A drilling rig's rod clamp carries, out to one side, the cylinder that unscrews rods. Its anchor is a box of two parallel plates with two lugs between them. Design the front plate.

Positions: sideways from the rods' axis; height from the mast's foot; depth from the rear plate's front face, in mm.

- Your back face stands at depth 96. The jaw cylinders' mounting plate stands in front at depth 121.
- Clamp: two horizontal plates whose facing sides are at heights 292 and 434. They reach 290 sideways.
- Lugs: from 375 to 555 sideways; together they span heights 514 to 580.
- Keep below height 680, where the rod guard starts.

The cylinder pushes sideways with 178 kN at height 547, halfway between lugs; your plate takes half. It reverses with every rod. Mud and water. 60 a year.

The thrust of 89 kN acts well above the clamp that must hold it, so the plate is a crank: a tongue in the clamp, a finger on top of it, and an arm up to the lugs.

I cut it from 19.05 mm S355 and weld it in. Its front face lies at depth 115, which leaves 6 mm to the jaw cylinders' mounting plate. The tongue fills the 142 mm between the clamp's plates from 150 to 290 mm sideways, so both of its long edges can be welded.

Just outside the clamp the plate grows to 198 mm high. The thrust passes 156 mm above the middle of that section: 89,000 × 156 / (19.05 × 198² / 6) = 112 MPa, plus 24 MPa direct, so 136 MPa.

The tongue alone is too weak. At the clamp's mouth it is only 142 mm high, and the thrust passes 184 mm above its middle: 89,000 × 184 / (19.05 × 142² / 6) = 256 MPa, plus 33 MPa direct, so 289 MPa. S355 of this thickness yields at 345 MPa, so it would bear a single push, but a sharp corner between the welds would crack under a load that reverses. So the plate also has a finger, 36 mm high, which reaches back over the clamp's upper plate to 190 mm sideways. Together, finger and tongue have a second moment of 11.1 million mm⁴, with the thrust 162 mm above their common middle and the finger's top 105 mm above it: 89,000 × 162 × 105 / 11,100,000 = 136 MPa, plus 26 MPa direct, so 162 MPa. That falls on a plain edge. The worst weld end, under the finger, lies 69 mm above the middle and sees 90 + 26 = 116 MPa; I have the welds' ends ground smooth.

The finger carries 95 kN of this into the upper plate. Its lower edge is bevelled from behind and welded through the full thickness, over 100 mm: 95,000 / (100 × 19.05) = 50 MPa. The slot between finger and tongue slides over the upper plate from the side, with 1 mm of play. It runs 10 mm past that plate's edge and ends in 8 mm radii, so no weld lies in its corners. The finger's top, at height 490, stays 7 mm below the upper clamp, which turns, and its end stays clear of that clamp's ring.

The arm is 180 mm wide, like the lugs, and ends 16 mm above them to leave room for a weld. The inner corner has a 35 mm radius, since the load reverses; the outer lower corners are rounded to 60 mm.

The model, in CadQuery:

```python
"""Clamp wing: x sideways from the rods' axis, y up from the mast's foot, z forward from its own back face, which stands at depth 96."""

import cadquery as cq

T19 = 19.05
FORK_GAP = 28
FORK = FORK_GAP / 2 + T19
CLAMP_Y = 273
CLAMP_ROOM = 142
TURN_RING = 44
CLAMP_HIGH = CLAMP_ROOM + 2 * T19
BREAKER_Y = CLAMP_Y + CLAMP_HIGH + TURN_RING
FINGER = (190, 490)  # its end and its top; its lower edge is bevelled, and welded to the clamp's upper plate through the full thickness
WING_SLOT = (10, 1, 8)  # how far it runs past the upper plate's edge, its play over that plate, and the radius of its corners
BREAK_EYE_W = 60
BREAK_Z = T19 + 0.5 + BREAK_EYE_W / 2  # height of the cylinder's axis above the underside of the upper clamp, which it turns
WING = 555
WING_POST = 375
WING_ROOT = (150, 290)


def outline_plate(thickness, *corners):
    """A polygonal plate; a third number rounds that corner."""
    plate = cq.Workplane("XY").polyline([c[:2] for c in corners]).close().extrude(thickness)
    for x, y, *radius in corners:
        if radius:
            corner = cq.selectors.NearestToPointSelector((x, y, thickness / 2))
            plate = plate.edges("|Z").edges(corner).fillet(radius[0])
    return plate


top = BREAKER_Y + BREAK_Z + FORK + 16
(near, far), low, high = WING_ROOT, CLAMP_Y + T19, CLAMP_Y + CLAMP_HIGH - T19
(tip, ridge), (past, play, r) = FINGER, WING_SLOT
slot_end, under = far + past, CLAMP_Y + CLAMP_HIGH + play

result = outline_plate(
    T19,
    (WING, 370, 60),
    (WING, top, 10),
    (WING_POST, top, 10),
    (WING_POST, ridge, 35),
    (tip, ridge),
    (tip, under),
    (slot_end, under, r),
    (slot_end, high, r),
    (near, high),
    (near, low),
    (far + 60, low, 60),
)
```
